Behind each front post of a pipetting robot's steel frame, this part holds one edge of the fixed front pane, from which the door hangs; moving the door puts up to 1.6 N m of hinge friction on each side. The post's front is 2 mm sheet, and the pane's back lies level with the sheet's back; two M4 screws come through a 2 mm strip and the 4 mm pane, 9 mm inward of the post's inner edge and 159 mm apart. Hinge parts begin 19 mm inward of that edge, a guide beam runs 5 mm behind the sheet, and in the right post a stop button sits 20 mm outward of the edge and 5 mm below the upper screw, its nut needing a 28 mm circle for the spanner. Yearly need: 300.

What is wanted is a threaded ledge that reaches from the post to behind the pane. A flat piece of DC01 does it: laser-cut, tapped and welded to the back of the post.

The hinge friction asks little: 1.6 N m over screws 159 mm apart is 10 N each. Thickness follows from the thread and the room. At 4 mm the M4 screws get nearly six turns, a 10 mm screw ends flush (2 + 4 + 4), and 1 mm stays free before the guide beam.

The tab is 28 mm wide and 183 mm long. It reaches 18 mm inward from the post's edge, 1 mm short of the hinge parts, and laps the post by 10 mm for the welds.

That lap would stand in the way of the spanner on the stop button's nut, so a 28 mm circle cuts 4 mm into the outer edge there. I cut the same bay at the other end, and one piece then fits either post, turned half round.

The model, in CadQuery:

```python
"""Pane tab, as it lies on the right post, seen from the front.

x runs outward from the screws' line, which is 9 mm inward of the post's inner edge;
y runs up from midway between the screws; the face at z = TAPPED lies on the post.
STRIP_X and BUTTON_X count from the machine's middle, STRIP_Z and BUTTON_Z from the bench.
"""

import cadquery as cq

TAPPED = 4
STRIP_X = 276
STRIP_Z = (496, 655)
PANE_TAB = (-9, 19, 12)
BUTTON_X = 305
BUTTON_Z = 650
SPANNER_ROOM = 28

inner, outer, end = PANE_TAB
hole_y = (STRIP_Z[1] - STRIP_Z[0]) / 2
button_x = BUTTON_X - STRIP_X
button_y = BUTTON_Z - sum(STRIP_Z) / 2

strip = (
    cq.Workplane("XY")
    .moveTo((inner + outer) / 2, 0)
    .rect(outer - inner, 2 * (hole_y + end))
    .extrude(TAPPED)
    .edges("|Z")
    .fillet(3)
)

holes = (
    cq.Workplane("XY")
    .pushPoints([(0, -hole_y), (0, hole_y)])
    .circle(4 / 2)
    .extrude(TAPPED)
)

# for the stop button's nut
spanner_room = (
    cq.Workplane("XY")
    .pushPoints([(button_x, -button_y), (button_x, button_y)])
    .circle(SPANNER_ROOM / 2)
    .extrude(TAPPED)
)

tab = strip.cut(holes).cut(spanner_room)

result = tab
```
